Under each motor of a spraying drone sits a green signal lamp, which the pilot must see from the ground and from the side. Design its cover.
- Seat: a flat circuit board, 34 x 24 mm with rounded corners and an ear at each screw. Datum: the board's centre.
- Two M3 screws clamp cover and board to the pod, at 5 mm along the board's length and 16.5 mm to either side.
- Three green LEDs and their resistors need a free space of 22 x 14 mm, 5 mm high, at the centre.
- A hose fitting hangs below: 15 mm of room from the seat.
- Sun, spray mist, dust, and knocks from crop stems.
- 1,800 a year.

Light has to leave downward and sideways, so the cover is a dome and not a flat window. It is 32 x 22 mm at the foot and 11 mm high, which leaves 4 mm to the hose fitting's space.

Green polycarbonate passes the light and survives knocks. It must be a UV-stabilised grade, or the sun turns it yellow and brittle. Solvents in some crop sprays can crack it where the screws stress it, so a screwed-down sample has to be tried with the sprays in use before the mould is ordered. At 1,800 a year it is injection moulded, and the shape follows: walls of 1.8 mm throughout, sides drafted by 6 degrees, and a 5.5 mm radius round the top. Inside, the dome is 28.4 x 18.4 mm at the foot and 9.2 mm high, which clears the LEDs.

A flange, 1.8 mm thick, covers the board's outline and runs out into two rounded ears with 3.4 mm holes for the screws. The ears keep the screws outside the lit area.

Between two bare flat faces, mist and dust would creep in and gather in the dome, which hangs like a cup. So the flange is sealed to the board with silicone: an unbroken 1 mm bead goes round the 2.8 mm wide rim between the dome's room and the flange's edge, inside the screws, and the cover is screwed down while the bead is wet. Use no thicker bead, as the LEDs' space comes within 1.2 mm of the rim at its corners. The silicone is a neutral-cure alkoxy grade: acetic ones corrode the board's copper, and oxime ones can crack polycarbonate. To get at the LEDs later, the bead has to be cut with a thin blade and laid anew.

The part in build123d (millimetres):

```python
"""Lamp lens, drawn upside down: the seat is z = 0 with the board's centre as origin, and the dome, which hangs down in use, rises along z."""

from build123d import *

CLEAR = {3: 3.4, 4: 4.5, 5: 5.5, 6: 6.6, 8: 8.4}
LAMP_L = 32
LAMP_W = 22
LAMP_H = 11
LAMP_WALL = 1.8
LAMP_SCREW = (5, 16.5)
LAMP_SCREWS = [Pos(LAMP_SCREW[0], s * LAMP_SCREW[1]) for s in (-1, 1)]
UP = (Align.CENTER, Align.CENTER, Align.MIN)


def rod(d, z0, z1, mode=Mode.ADD):
    with Locations((0, 0, min(z0, z1))):
        Cylinder(d / 2, abs(z1 - z0), align=UP, mode=mode)


def lamp_outline():
    with BuildSketch() as sketch:
        RectangleRounded(LAMP_L + 2, LAMP_W + 2, 8)
        with Locations((LAMP_SCREW[0], 0)):
            SlotCenterToCenter(2 * LAMP_SCREW[1], 9, rotation=90)
        fillet([v for v in sketch.vertices() if abs(abs(v.X - LAMP_SCREW[0]) - 4.5) < 0.01 and abs(v.Y) < LAMP_SCREW[1] - 1], 1.5)
    return sketch.sketch


def lamp_dome(inset):
    with BuildPart() as dome:
        with BuildSketch():
            RectangleRounded(LAMP_L - 2 * inset, LAMP_W - 2 * inset, 8 - inset)
        extrude(amount=LAMP_H - inset, taper=6)
        fillet(dome.edges().group_by(Axis.Z)[-1], 5.5 - inset)
    return dome.part


def lamp_skin():
    with BuildPart() as skin:
        extrude(lamp_outline(), LAMP_WALL)
        add(lamp_dome(0))
    return skin.part


def lamp_room():
    with BuildPart() as room:
        add(lamp_dome(LAMP_WALL))
        with Locations(LAMP_SCREWS):
            rod(CLEAR[3], 0, LAMP_WALL)
    return room.part


with BuildPart() as lens:  # a bead of silicone on the rim round its room seals it to the board
    add(lamp_skin())
    add(lamp_room(), mode=Mode.SUBTRACT)

result = lens.part
```
